The outward stroke of a pneumatic slide is set by hand: a stop is fixed anywhere along the tail of each guide shaft and strikes a soft bumper on the body. Design that stop.

- The shaft is 9.525 mm, hardened and ground. It also runs in ball bushings, so its surface must not be marked.
- The bumper is a ring 19 mm across, round the same shaft, and should be met over its full face.
- One stop may have to take the whole blow alone, about 600 N along the shaft, many times a minute.
- At full stroke 17.5 mm of shaft is left behind the bumper.
- Nothing may reach further than 15 mm from the shaft's axis.
- One person must be able to move it with one common hand tool.
- 3,000 a year, indoors, with light oil.

A set screw would dent the shaft, so the stop clamps all round: a slit ring drawn shut by one screw. I estimate its grip at 1.4 kN against the 600 N blow, still to be tested.

It is turned and reamed from free-cutting steel bar, then cross drilled, tapped, slit and blackened. The 22 mm outside covers the whole bumper, and 8.7 mm of width leaves shaft to spare at full stroke.

The bore is 9.54 mm, so the ring slides freely when slack and needs little closing. The slit is 1.2 mm wide. A #6-32 screw crosses it 7.7 mm from the axis, which leaves 1 mm between its clearance hole and the bore. The corner of its head reaches 13.4 mm from the axis, within the room.

A fine groove, 16.5 mm across, marks the face that is cut square with the bore.

The part in CadQuery (millimetres):

```python
"""Stop collar. Slit along +Y; the screw comes from +X and is threaded in beyond the slit."""

import cadquery as cq

UNC_6_D = 3.505  # No. 6-32
EDGE = 0.3  # edge break
SCREW_6_CLEAR = 3.8
COLLAR_D, COLLAR_W, COLLAR_BORE, COLLAR_SLIT = 22, 8.7, 9.54, 1.2
COLLAR_CHAMFER = 0.7
COLLAR_RING_D, COLLAR_RING_DEPTH = 16.5, 0.25  # a fine groove in the face that is cut square with the bore
COLLAR_SCREW_OFFSET, COLLAR_SCREW_SEAT, COLLAR_CBORE = 7.7, 4.7, 6.35


def half_section(points):
    """Sketch of a turned shape from its (radius, z) corners, to revolve about Z."""
    return cq.Workplane("XZ").polyline(points).close()


COLLAR_SCREW_PLANE = cq.Plane((COLLAR_SCREW_SEAT, COLLAR_SCREW_OFFSET, COLLAR_W / 2), (0, 1, 0), (1, 0, 0))

r, depth = COLLAR_RING_D / 2, COLLAR_RING_DEPTH
ring = half_section([(r - depth, 0), (r + depth, 0), (r, depth)]).revolve(360, (0, 0, 0), (0, 1, 0))

collar = (
    cq.Workplane("XY")
    .circle(COLLAR_D / 2)
    .extrude(COLLAR_W)
    .edges("%CIRCLE")
    .chamfer(COLLAR_CHAMFER)
    .cut(ring)
    .faces(">Z")
    .workplane()
    .hole(COLLAR_BORE)
    .edges(cq.selectors.RadiusNthSelector(0))
    .chamfer(EDGE)
)

cbore = cq.Workplane(COLLAR_SCREW_PLANE).circle(COLLAR_CBORE / 2).extrude(COLLAR_D / 2)
clearance = cq.Workplane(COLLAR_SCREW_PLANE).circle(SCREW_6_CLEAR / 2).extrude(-COLLAR_SCREW_SEAT)
thread = cq.Workplane(COLLAR_SCREW_PLANE).circle(UNC_6_D / 2).extrude(COLLAR_D, both=True)
slit = cq.Workplane("XY").box(COLLAR_SLIT, COLLAR_D, COLLAR_W, centered=(True, False, False))

result = collar.cut(cbore).cut(clearance).cut(thread).cut(slit)
```
